In a compact servo gearbox, an intermediate gear turns on a fixed steel pin. This part is its small pinion. Heights are from the lower thrust face, in mm.

- Pin: 1.5 across, fixed, passing right through.
- Upper thrust face at 6.0; from 5.4 upward the room is 5.6 across.
- Driven wheel: module 0.4, 35 teeth, shift -0.4, 20°; centre distance 9; teeth from 2.55 to 5.05.
- A bell-shaped wheel is fixed to this pinion. Its roof is 2.1 thick, from 0.1 to 2.2, and its hole may follow the pinion's teeth, up to 4.4 across. The bell's own teeth lie about 2.8 below the datum and take some 46 N.
- Stall torque 0.3 N m; about 150 N at the driven wheel.
- Speed to about 1,400 rpm, greased.
- Quantity: 5,000 a year.

Centres of 9 mm at module 0.4 make 45 teeth, so 10 fall to this pinion. The shift of +0.4 offsets the wheel's -0.4 and strengthens the small teeth. They are 5.12 mm across the tips and clear the 5.6 mm recess.

It carries 150 N on a 2.5 mm face, so it is 16MnCr5, turned, hobbed and case-hardened. The hob runs through the full length. The lowest 2.1 mm of the teeth is then a stub of 4.4 mm, ground after hardening, which presses into the bell's toothed hole and keys it.

The bell's tooth force acts below the bore and tries to tip the gear. The pinion is therefore 5.8 mm long, well past its mesh, to give a long bearing on the pin. That leaves 0.2 mm of end play. The bore is 1.55 mm, with 0.05 mm of play, and 0.89 mm of steel remains under the tooth roots.

The model, in CadQuery:

```python
"""Pinion 2. The stub begins at z = 0, which is 0.1 above the lower thrust face.

BELL_ROOF, BELL_TOP and PINION_2_TOP are heights in the gearbox, counted from 27.3 below that face.
"""

from math import acos, cos, pi, radians, sin, tan
import cadquery as cq

LEAD_IN = 0.2


class Teeth:
    def __init__(self, module, count, shift, backlash, angle=20):
        self.module = module
        self.count = count
        self.shift = shift
        self.backlash = backlash
        self.angle = angle

    @property
    def pitch_d(self):
        return self.module * self.count

    @property
    def tip_d(self):
        return self.pitch_d + 2 * self.module * (1 + self.shift)

    @property
    def root_d(self):
        return self.tip_d - 4.5 * self.module


PINION_2 = Teeth(0.4, 10, 0.4, 0.015)
STUB_2 = 4.4
GEAR_PLAY = 0.05
BELL_ROOF = 27.4
BELL_TOP = 29.5
PINION_2_TOP = 33.2
BORE_EDGE = 0.15
FAR_PIN = (1.5, 10)


def turned(*outline):
    """A ring about the z axis, from the (diameter, height) corners of its half section."""
    return (
        cq.Workplane("XZ")
        .polyline([(d / 2, z) for d, z in outline])
        .close()
        .revolve(360, (0, 0), (0, 1))
    )


def toothed(teeth):
    """An involute gear's outline; the first tooth points along +x."""
    angle, pitch = radians(teeth.angle), 2 * pi / teeth.count
    base, root, tip = teeth.pitch_d / 2 * cos(angle), teeth.root_d / 2, teeth.tip_d / 2
    thick = teeth.module * (pi / 2 + 2 * teeth.shift * tan(angle)) - teeth.backlash
    foot = root + 0.3 * teeth.module  # where the round root meets the flank
    radii = [foot + (tip - foot) * k / 5 for k in range(6)]

    def polar(r, turn):
        return r * cos(turn), r * sin(turn)

    def flank(r, tooth, side):
        roll = acos(min(base / r, 1))
        return polar(r, tooth * pitch + side * (thick / teeth.pitch_d + tan(angle) - angle - tan(roll) + roll))

    outline = cq.Workplane("XY").moveTo(*flank(foot, 0, -1))
    for k in range(teeth.count):
        outline = (
            outline
            .spline([flank(r, k, -1) for r in radii[1:]], includeCurrent=True)
            .threePointArc(polar(tip, k * pitch), flank(tip, k, 1))
            .spline([flank(r, k, 1) for r in radii[-2::-1]], includeCurrent=True)
            .threePointArc(polar(root, (k + 0.5) * pitch), flank(foot, k + 1, -1))
        )
    return outline.close()


bore = FAR_PIN[0] + GEAR_PLAY
length = PINION_2_TOP - BELL_ROOF
stub_length = BELL_TOP - BELL_ROOF
outside = PINION_2.tip_d + 1

result = (
    toothed(PINION_2)
    .extrude(length)
    .cut(turned(
        (STUB_2 - 2 * LEAD_IN, 0),
        (outside, 0),
        (outside, stub_length),
        (STUB_2, stub_length),
        (STUB_2, LEAD_IN),
    ))
    .faces(">Z")
    .workplane(origin=(0, 0, 0))
    .hole(bore)
    .edges("%CIRCLE")
    .filter(lambda e: abs(e.radius() - bore / 2) < 1e-3)
    .chamfer(BORE_EDGE)
)
```
